Lid for the chassis of a small indoor robot, 62.5 x 110 mm. It closes the battery bay and carries the circuit boards. From its centre, x to the left and y to the rear, in mm:

- M3 screws pass at (±23, ±41), (−15, 41) and (±7.2, −40.4).
- Four M3 countersunk studs, heads 6.72 across, rise from below at (±14, −39.5) and (±15.5, 16). The front two heads lie over the chassis's top face, on which the lid rests, and the battery's pad lies 0.85 under the rear two, so no head may stand out.
- A 6 mm switch bush comes through at (−12.2, 32.7) and an 8 mm jack at (13.1, 36.5).
- Six pins, 2 x 3 at 2.54 with the longer row along x, pass at (0.5, 31.4).

Rubber pads on the motors press up at (±13, ±48.5) with up to 35 N each. One per robot, 1,000 a year.

Everything here is a flat outline with holes, so I laser-cut it from 3 mm cast acrylic. That needs no tool, and the sheet insulates the boards from the metal below.

The thickness has to hide the stud heads. Their countersinks are 1.66 mm deep and leave 1.34 mm of sheet. They are the only second operation.

At each end two pads push up with at most 70 N, 7.5 mm outside the screws. That is about 520 N mm on some 42 mm of width between the holes, or 8 MPa. The pads never let go, and under a lasting load cast acrylic is good for about 10 MPa, not the 70 or so of a short pull. So it holds, but with little to spare.

Screw holes are 3.4 mm. Switch and jack have 0.6 mm of play on the diameter, since both stand on a board below and must not be forced sideways. The pins get a 9 x 6 mm window with rounded corners, which leaves at least 1.4 mm round them. The outline follows the chassis.

The part in build123d (millimetres):

```python
"""Deck."""

from build123d import *

CHASSIS_W = 62.5
CHASSIS_L = 110
CORNER_R = 0.5
DECK_SCREW_X, DECK_SCREW_Y = 23, 41
SWITCH_AT, SWITCH_D = (-12.2, 32.7), 6  # a finger has 14 free on both sides of the lever, with the charger plugged in
JACK_AT = (13.1, 36.5)  # for a 5.5 x 2.1 plug with a grip of up to 14
JACK_D = 8
LINK_AT = (0.5, 31.4)
DECK_T = 3
M3_CLEAR = 3.4
M3_SINK_D = 6.72
PANEL_PLAY, LINK_WINDOW = 0.6, (9, 6, 1.5)  # round switch, jack and the six pins
PLATE_SCREWS = [(7.2 * side, -40.4) for side in (1, -1)]
STUDS = [(x * side, y) for x, y in ((14, -39.5), (15.5, 16)) for side in (1, -1)]
POST_SCREWS = [(-15, DECK_SCREW_Y), (-DECK_SCREW_X, DECK_SCREW_Y)]
ON_FLOOR = (Align.CENTER, Align.CENTER, Align.MIN)
CORNERS = [(1, -1), (1, 1), (-1, 1), (-1, -1)]
DECK_SCREWS = [(sx * DECK_SCREW_X, sy * DECK_SCREW_Y) for sx, sy in CORNERS if (sx, sy) != (-1, 1)]  # a post screw takes the fourth corner


def deck_outline():
    with BuildSketch() as deck:
        RectangleRounded(CHASSIS_W, CHASSIS_L, CORNER_R)
        with Locations(*DECK_SCREWS, *POST_SCREWS, *PLATE_SCREWS, *STUDS):
            Circle(M3_CLEAR / 2, mode=Mode.SUBTRACT)
        with Locations(SWITCH_AT):
            Circle((SWITCH_D + PANEL_PLAY) / 2, mode=Mode.SUBTRACT)
        with Locations(JACK_AT):
            Circle((JACK_D + PANEL_PLAY) / 2, mode=Mode.SUBTRACT)
        with Locations(LINK_AT):
            RectangleRounded(*LINK_WINDOW, mode=Mode.SUBTRACT)
    return deck.sketch


with BuildPart() as deck:
    extrude(deck_outline(), amount=DECK_T)
    # The studs' heads lie flush with the underside, the front two over the chassis's metal and the rear two over the battery
    with Locations(*STUDS):
        Cone(M3_SINK_D / 2, M3_CLEAR / 2, (M3_SINK_D - M3_CLEAR) / 2, align=ON_FLOOR, mode=Mode.SUBTRACT)

result = deck.part
```
